Four small pumps and a flow meter hang as one unit under the nose of a spraying drone, and this part holds them together. From the drone's centre (x left, y aft) it hangs on four rubber mounts with M4 threads at (±100, -132) and (±100, -158). Each pump weighs 200 g and has two M4 threads on y = -188, 13 mm either side of x = -75, -25, 25 and 75; its motor reaches aft to y = -114. The meter, 190 g, has M4 threads at (±104, -201). Pumps and meter are screwed on from above. Expect pump vibration, bounced landings of 3 g, and leaking chemicals. 10,000 a year.

All the fixing points lie in one plane, so a flat plate does the job and needs no bends. I stamp it from 2 mm 5052-H32 and paint it against the chemicals.

It measures 224 × 92 mm with 6 mm corners, which leaves 8 mm from the meter's hole centres to the ends. All fourteen fixing holes are 4.5 mm, so one screw size serves mounts, pumps and meter.

The load is small: each pump weighs 6 N at 3 g. The mounts stand only near the ends, 200 mm apart, so the pumps bend the plate between them with 0.6 N m, about 15 MPa beside the large holes. Thickness is therefore a matter of stiffness under vibration, not strength.

Four 32 mm holes in a row at y = -150, behind the pump screws, take out 17 g. They leave 12 mm of metal between them.

The part in CadQuery (millimetres):

```python
"""Pump tray."""

import cadquery as cq

CLEAR = {3: 3.4, 4: 4.5, 5: 5.5, 6: 6.6}
PUMP_XS = (-75, -25, 25, 75)
PUMP_Y = -188
PUMP_PORT_Y = 13
PUMP_SCREW_X = 13
DAMPERS = [(x, y) for x in (-100, 100) for y in (-132, -158)]
TRAY_T, TRAY_SIZE, TRAY_Y, METER_EAR_X = 2, (224, 92), -168, 104
SIDES = (1, -1)

PUMP_SCREWS = [(x + s * PUMP_SCREW_X, PUMP_Y) for x in PUMP_XS for s in SIDES]
METER_Y = PUMP_Y - PUMP_PORT_Y
METER_SCREWS = [(s * METER_EAR_X, METER_Y) for s in SIDES]

result = (
    cq.Workplane("XY")
    .center(0, TRAY_Y)
    .rect(*TRAY_SIZE)
    .extrude(TRAY_T)
    .edges("|Z")
    .fillet(6)
    .faces(">Z")
    .workplane(origin=(0, 0, TRAY_T))
    .pushPoints(DAMPERS + PUMP_SCREWS + METER_SCREWS)
    .hole(CLEAR[4])
    .pushPoints([(x, -150) for x in (-66, -22, 22, 66)])
    .hole(32)
)
```
